The crank shell is the bottom joint of a welded road bicycle frame and houses the crank's bearings. Datum: the crank axis and the frame's middle plane; angles count upward from straight ahead.

- Two ball bearings, 42 mm outside and 7 mm wide, with their outer faces 68 mm apart, centred. A 30 mm spindle passes through.
- Welded to it, all of 6061 aluminium: a down tube 45 mm across at 49.5 degrees, a seat tube 32 mm across with a 27.2 mm bore at 106 degrees, and two chain stays, 16 x 25 mm flat ovals, at 170 degrees, which start at the crank axis 16 mm right and 15 mm left of the middle and splay outward by 9 and 11 degrees. The right stay's wall is 2 mm, the left one's 3 mm.
- The right bearing takes up to 4 kN radially.
- Rain runs down inside the seat tube and must get out without standing against the bearings.
- 10,000 a year.

The frame's tubes are welded on, so the shell is 6061 aluminium, turned from tube 48 mm across and 68 mm long.

Each end has a seat 7 mm deep, bored to 41.985 mm for a light press fit. 4 kN on 42 x 7 mm is only 14 MPa. Between the seats the bore drops to 40 mm, which leaves a 1 mm shoulder for each bearing and a 4 mm wall under most of the welds. The chain stays splay, so their outer sides meet the shell 28 mm from the middle, and the seats begin at 27 mm: the welds there lie over the seats, on a 3 mm wall. That is still no thinner than the stays' own walls. Welding pulls the shell out of round, so the seats are bored afterwards and masked from paint.

A 20 mm hole opens into the seat tube. It is smaller than that tube's 27.2 mm bore, so the weld lies on whole metal. An 8 mm hole at the lowest point drains the space between the bearings.

CAD program (FreeCAD, mm):

```python
"""Crank shell. x points ahead, y up; z runs right along the crank axis from the shell's left end, so the frame's middle plane is at z = 34."""

from math import cos, radians, sin
import FreeCAD as App
import Part
from FreeCAD import Vector

SEAT_ANGLE = 74
SHELL_D = 48
SHELL_W = 68
DRAINS = [(20, 180 - SEAT_ANGLE), (8, -90)]  # diameter and angle: the seat tube opens into the crank shell, which drains between its sealed bearings
BIG_BEARING = (30, 42, 7)
N7 = 0.015

_, seat, width = BIG_BEARING

part = Part.makeCylinder(SHELL_D / 2, SHELL_W)
part = part.makeChamfer(0.5, [e for e in part.Edges if isinstance(e.Curve, Part.Circle)])

# the bore, with a bearing seat at each end
part = part.cut(Part.makeCylinder((seat - 2) / 2, SHELL_W))
part = part.cut(Part.makeCylinder((seat - N7) / 2, width))
part = part.cut(Part.makeCylinder((seat - N7) / 2, width, Vector(0, 0, SHELL_W - width)))

for d, angle in DRAINS:
    outward = Vector(cos(radians(angle)), sin(radians(angle)), 0)
    part = part.cut(Part.makeCylinder(d / 2, SHELL_D, Vector(0, 0, SHELL_W / 2), outward))

result = part
Part.show(result)
```
